- Mount for the quarter-wave plate of an ellipsometer. The plate's axis is set once, by turning the mount up to 10° either way, and must then stay put.
- Datum: beam axis, and z = 0 on the slide's recessed face that carries the mount.
- Slide: Ø10 hole from z 0 to +2; M2 threads at 10.5 mm either side of the axis. The recess is 1 mm deep and 14 mm wide, open at both sides; its one end wall is 14 mm from the axis.
- Wave plate: quartz, Ø8 × 1, with a small flat that marks its axis.
- Beam: under Ø1.
- Room: a lid at z −3, a fixed polarizer at z +3. The slide carries the mount past both.
- Stray light must not be reflected. Thirty a year.

What has to turn is centred by a short barrel, Ø9.95 in the slide's Ø10 hole, so the plate stays on the beam while its angle is set. Two curved slots on a 10.5 mm radius allow the ±10°, and an M2 screw in each locks it.

The flange is 1 mm thick because a pan head of 1.6 mm has to fit between it and the lid, which leaves 0.4 mm. Its ends are rounded to 13 mm from the axis, so it clears the recess's end wall by 1 mm at any angle. The barrel is 2 mm high and ends flush with the slide, 1 mm from the polarizer.

Inside, the quartz sits in a Ø8.1 seat, with 0.05 mm all round for glue, on a ledge with a Ø6 opening, ample for the beam. The seat is 1.5 mm deep, so the plate lies 0.5 mm below the rim.

The cell is milled from aluminium 6061-T6 on a carrier, as 3 mm is too little to clamp, and black anodised.

The model, in build123d:

```python
"""Wave plate cell. The plate is glued in with its flat along the flange; the cell is then turned in the beam to extinction, and locked."""

from build123d import *

CLEARANCE = {2: 2.4, 2.5: 2.9, 3: 3.4, 4: 4.5, 5: 5.5, 6: 6.6, 8: 9}
RUN = 0.05
GLUE = 0.1
PLATELET_D = 8
SLIDE_T = 3
CELL_D = 10
CELL_L = 26
CELL_W = 12
CELL_T = 1
CELL_SCREW_R = 10.5
CELL_TRIM = 10
UP = (Align.CENTER, Align.CENTER, Align.MIN)


def outline(*points):
    """Half section of a turned piece through the points (diameter, z)."""
    with BuildSketch(Plane.XZ) as section:
        with BuildLine():
            Polyline(*[(d / 2, z) for d, z in points], close=True)
        make_face()
    return section.sketch


def steps(start, *stages, bore=0):
    """Half section of a stepped round that begins at z = start; a stage is (diameter, z of its end)."""
    points = [(bore, start)]
    for d, end in stages:
        points += [(d, points[-1][1]), (d, end)]
    return outline(*points, (bore, points[-1][1]))


def trim_slots(radius, middles, trim, m):
    """Slots for screws of size m, in which an azimuth is turned so many degrees either way."""
    with BuildSketch() as slots:
        for middle in middles:
            with BuildLine(mode=Mode.PRIVATE):
                arc = CenterArc((0, 0), radius, middle - trim, 2 * trim)
            SlotArc(arc, CLEARANCE[m])
    return slots.sketch


def cell_slots():
    return trim_slots(CELL_SCREW_R, (90, 270), CELL_TRIM, 2)


high = SLIDE_T - CELL_T
with BuildPart() as cell:
    with BuildSketch():
        SlotOverall(CELL_L, CELL_W, rotation=90)
        add(cell_slots(), mode=Mode.SUBTRACT)
    extrude(amount=-CELL_T)
    Cylinder((CELL_D - RUN) / 2, high, align=UP)
    revolve(steps(-CELL_T, (PLATELET_D - 2, high - SLIDE_T / 2), (PLATELET_D + GLUE, high)), mode=Mode.SUBTRACT)

result = cell.part
```
